- Covers two infrared distance sensors behind the front bumper of a round robot, and moves with the bumper.
- The brand wants one dark band round the front, with no visible holes: at least 150 degrees long and 22 mm high.
- Datum: robot's centre at floor level; front toward −y, right toward −x.
- The bumper's face tapers from radius 166.3 at z 28 to 163.6 at z 79. Its wall is 3.3 mm thick, and at least 1.4 must remain behind the window.
- Clear view ahead: x ±12, z 54.5 to 67.5.
- Clear view to the right: y −85 to −64, same heights.
- Room: z 38 to 75, ahead of y −10.
- Light knocks, wiping with a damp cloth.
- 60,000 a year.

Dark acrylic can look black and still pass infrared, so a single moulding hides both sensors and makes the band.

It follows the bumper's taper and lies flush. At 1.7 mm thick it leaves about 1.55 mm of wall behind it for bonding. It runs from z 43.5 to 69, which covers both views with 1.5 mm to spare at the top.

The ends stop at y −15, so the band spans 170 degrees. That is under a half circle, and the mould can open straight forward without slides: even at its ends the curve leans about 5 degrees to the pull. The end corners are rounded to 8 mm. The gate sits on the top edge, where the bumper covers its mark.

The part in build123d (millimetres):

```python
"""Bumper window."""

from build123d import *

BUMPER_R = 166.3
BUMPER_TOP_R = 163.6
WINDOW_Z, WINDOW_END, WINDOW_T = (43.5, 69), -15, 1.7
STRIP_Z = (28, 34.5)


def outline(*corners):
    """A flat face through corners (x, y), or (x, y, radius) where one is rounded."""
    points = [Vector(*c[:2]) for c in corners]
    face = Face(Wire.make_polygon(points))
    if face.normal_at().Z < 0:
        face = Face(Wire.make_polygon(points[::-1]))
    for radius in {c[2] for c in corners if len(c) > 2 and c[2]}:
        spots = [p for p, c in zip(points, corners) if c[2:] == (radius,)]
        face = face.fillet_2d(radius, [v for v in face.vertices() if any((Vector(v) - p).length < 1e-5 for p in spots)])
    return face


def straight(face, z0, z1, on=Plane.XY):
    return on * Solid.extrude(Pos(0, 0, z0) * face, (0, 0, z1 - z0))


def turned(*corners, at=(0, 0), start=90, arc=360):
    """A revolve of the corners (r, z) about an upright axis."""
    return Pos(*at) * Rot(0, 0, start) * Solid.revolve(Plane.XZ * outline(*corners), arc, Axis.Z)


def common(a, b):
    return Part(a.solids()) & b


def put(*solids):
    add([s for shape in solids for s in shape.solids()])


SIDE = Plane.YZ  # outlines in (y, z), extruded along x


def bumper_r(z):
    return BUMPER_R + (BUMPER_TOP_R - BUMPER_R) * (z - STRIP_Z[0]) / (79 - STRIP_Z[0])


def window_band(depth, gap=0.0):
    """The window's shape, so deep below the bumper's face; gap widens it to its recess."""
    z0, z1, end = WINDOW_Z[0] - gap, WINDOW_Z[1] + gap, WINDOW_END + gap
    out = 3 * gap
    band = turned((bumper_r(z0) - depth, z0 + 0.09), (bumper_r(z0) + out, z0), (bumper_r(z1) + out, z1), (bumper_r(z1) - depth, z1 - 0.09))
    return common(band, straight(outline((-200, z0 - 0.1), (end, z0 - 0.1, 8), (end, z1 + 0.1, 8), (-200, z1 + 0.1)), -200, 200, SIDE))


with BuildPart() as window:
    put(window_band(WINDOW_T))

result = window.part
```
